- Base of a floor-rolling pallet fork. It holds a screw-driven scissor lift for 500 kg.
- Datum: load face of the carriage's housing x = 0, fork's centreline y = 0, floor z = 0.
- A lift cover closes over it: 174 wide inside, roof underside at z = 80 from x = 3, tip at x = 1,100, tapering from x = 1,000.
- Root block: 156 wide, x = -75 to -3, screw axis at z = 47, welded in.
- Fixed scissor pin: 25 mm, x = 750, z = 32. The screw pushes these two apart with 41 kN at each pallet, 70 kN at most.
- Floor rollers, 60 mm: a pair inside on a 20 mm pin at x = 950, z = 30; one outside each side on M12 at x = -15, z = 30.
- Two bars on the floor: five M5 each from below, x = 230 to 462, y = ±48.5.
- A height sensor and a limit switch on the channel's floor, two M4 threads each: x = 38 and 82, y = 50; x = 491 and 507, y = -29.
- Welded to the channel's floor: two 15 mm lugs that help the sides carry the scissor pin, y = ±44, and a 5 mm nose round the tip, out to x = 1,087.
- Near home, fixed 34 mm rollers under the tail, axis z = 41, must lift the fork by 21.
- 80 a year.

The thrust asks for a continuous section from root to pin, so this is one U, laser cut and folded from 5 mm S355, 166 wide. That leaves 4 a side inside the cover and 156 between its sides for the root block.

The screw acts well above the section's centre, so the root bends most. With the sides' upper edge at z = 77, 41 kN gives about 97 MPa at the upper edge; with 68 it would give 134. The sides stay at 77 to x = 120, then slope to 68 by x = 180.

Behind the root the floor is cut away and the sides run on as 24 degree ramps, which climb the fixed rollers and gain 21 within 51 of travel. Slots in the sides give the root block extra weld. Pin holes are reamed in line after welding. The tip's floor narrows by 17 degrees a side.

CAD program (CadQuery, mm):

```python
"""Fork channel. Its sides run on behind as ramps, which lift the fork off the floor in the last of its way home."""

import math
import cadquery as cq

CLEAR = {3: 3.4, 4: 4.5, 5: 5.5, 6: 6.6, 8: 9, 10: 11, 12: 13}
SINK = 2.24  # ISO 10642 head, in thread diameters
LEAD_IN = 0.5  # chamfer at the mouth of a fit
FORK_H = 85
FORK_T = 5
FORK_BEND = 6
TAPER_X = 1000
TAPER = 17
NOSE_X = 1087
HANG = 21
TAIL_X = -175
TAIL_Z = 80
RAMP_X = -100
RAMP_ANGLE = 24
PARK_Z = 41
CHANNEL_W, CHANNEL_Z = 166, (7, 68)
HAUNCH_Z, HAUNCH_X = 77, (120, 180)  # the sides are higher at the root, where the screw's thrust bends the channel most
WELD_SLOT, WELD_SLOT_AT = (30, 14), (-48, 40)  # a slot weld through each side into the root block
BED_Z = CHANNEL_Z[0] + FORK_T
ROOF_Z = FORK_H - FORK_T
FIXED_X = 750
LOW_PIN_Z = 32
HIGH_PIN_Z = 63
DRIVEN_Y = 36
PIN_HOLE = 20
CROSS_HOLE = 25
TRACK_ROLLER_R = ROOF_Z - HIGH_PIN_Z
LIMIT_AT = (470, -29)
LIMIT_SCREWS = (21, 37)
GUIDE_X = 346
GUIDE_SCREWS = [(GUIDE_X + 58 * k, DRIVEN_Y + 12.5) for k in range(-2, 3)]
ROOT_X = (-75, -3)
BED_X = ROOT_X[0] + 2
ROOT_AXLE_X = -15
ROLLER_D = 60
ROLLER_W = 40
TIP_AXLE_X = 950
GAUGE_AT = (60, 50)
GAUGE_SCREW = 22


def trough(width, bottom, r):
    """A bar from the tail to the taper, rounded along its lower edges."""
    return (
        cq.Workplane("XY", origin=(TAIL_X, 0, bottom))
        .box(TAPER_X - TAIL_X, width, TAIL_Z - bottom, centered=(False, True, False))
        .edges("|X and <Z")
        .fillet(r)
    )


def tip_corners(width, start, end):
    """The plan of a fork's tip."""
    half = [(x, width / 2 - (x - TAPER_X) * math.tan(math.radians(TAPER))) for x in (start, end)]
    return [*((x, -y) for x, y in half), *reversed(half)]


def tip_plate(width, end, z):
    """The back of a U section runs on as a tapered plate, beyond a relief at each bend."""
    neck = cq.Workplane("XY", origin=(TAPER_X, 0, z)).box(
        FORK_T, width - 2 * (FORK_BEND + FORK_T), FORK_T, centered=(False, True, False)
    )
    return (
        cq.Workplane("XY", origin=(0, 0, z))
        .polyline(tip_corners(width, TAPER_X + FORK_T, end))
        .close()
        .extrude(FORK_T)
        .edges("|Z and >X")
        .fillet(FORK_BEND + FORK_T)
        .union(neck)
    )


side, rest, (bottom, edge) = CHANNEL_W / 2, PARK_Z + TRACK_ROLLER_R - HANG, CHANNEL_Z
slope = math.tan(math.radians(RAMP_ANGLE))

ramp = (
    cq.Workplane("XZ")
    .polyline([
        (TAIL_X, 0),
        (BED_X, 0),
        (BED_X, rest),
        (RAMP_X, rest),
        (TAIL_X, rest + (RAMP_X - TAIL_X) * slope),
    ])
    .close()
    .extrude(side, both=True)
    .edges("|Y and >X")
    .edges(">Z")
    .fillet(5)
)
shoulder = [(RAMP_X - (z - edge) / slope, z) for z in (TAIL_Z, HAUNCH_Z)]
top = (
    cq.Workplane("XZ")
    .polyline([
        *shoulder,
        (HAUNCH_X[0], HAUNCH_Z),
        (HAUNCH_X[1], edge),
        (TAPER_X, edge),
        (TAPER_X, TAIL_Z),
    ])
    .close()
    .extrude(side, both=True)
)
weld_slots = cq.Workplane("XZ").center(*WELD_SLOT_AT).slot2D(*WELD_SLOT).extrude(side, both=True)
roller_window = (
    cq.Workplane("XY", origin=(TIP_AXLE_X, 0, bottom))
    .rect(ROLLER_D + 4, 2 * ROLLER_W + 10)
    .extrude(FORK_T)
    .edges("|Z")
    .fillet(5)
)

body = (
    trough(CHANNEL_W, bottom, FORK_BEND + FORK_T)
    .cut(trough(CHANNEL_W - 2 * FORK_T, BED_Z, FORK_BEND))
    .union(tip_plate(CHANNEL_W, NOSE_X, bottom))
    .cut(ramp)
    .cut(top)
    .cut(weld_slots)
    .cut(roller_window)
)

for s in (-1, 1):
    # outer face of one side, with local y upwards
    face = cq.Workplane(cq.Plane(origin=(0, s * side, 0), xDir=(-s, 0, 0), normal=(0, s, 0)))
    body = (
        body.copyWorkplane(face)
        .pushPoints([(-s * FIXED_X, LOW_PIN_Z)])
        .cskHole(CROSS_HOLE, CROSS_HOLE + 2 * LEAD_IN, 90, FORK_T)
        .copyWorkplane(face)
        .pushPoints([(-s * TIP_AXLE_X, ROLLER_D / 2)])
        .cskHole(PIN_HOLE, PIN_HOLE + 2 * LEAD_IN, 90, FORK_T)
        .copyWorkplane(face)
        .pushPoints([(-s * ROOT_AXLE_X, ROLLER_D / 2)])
        .hole(CLEAR[12], FORK_T)
    )

underside = cq.Workplane(cq.Plane(origin=(0, 0, bottom), xDir=(1, 0, 0), normal=(0, 0, -1)))
bed = cq.Workplane("XY", origin=(0, 0, BED_Z))
result = (
    body.copyWorkplane(underside)
    .pushPoints([(x, s * y) for s in (-1, 1) for x, y in GUIDE_SCREWS])
    .cskHole(CLEAR[5], SINK * 5, 90, FORK_T)
    .copyWorkplane(bed)
    .pushPoints([
        *((GAUGE_AT[0] + s * GAUGE_SCREW, GAUGE_AT[1]) for s in (-1, 1)),
        *((LIMIT_AT[0] + x, LIMIT_AT[1]) for x in LIMIT_SCREWS),
    ])
    .hole(4, FORK_T)
)
```
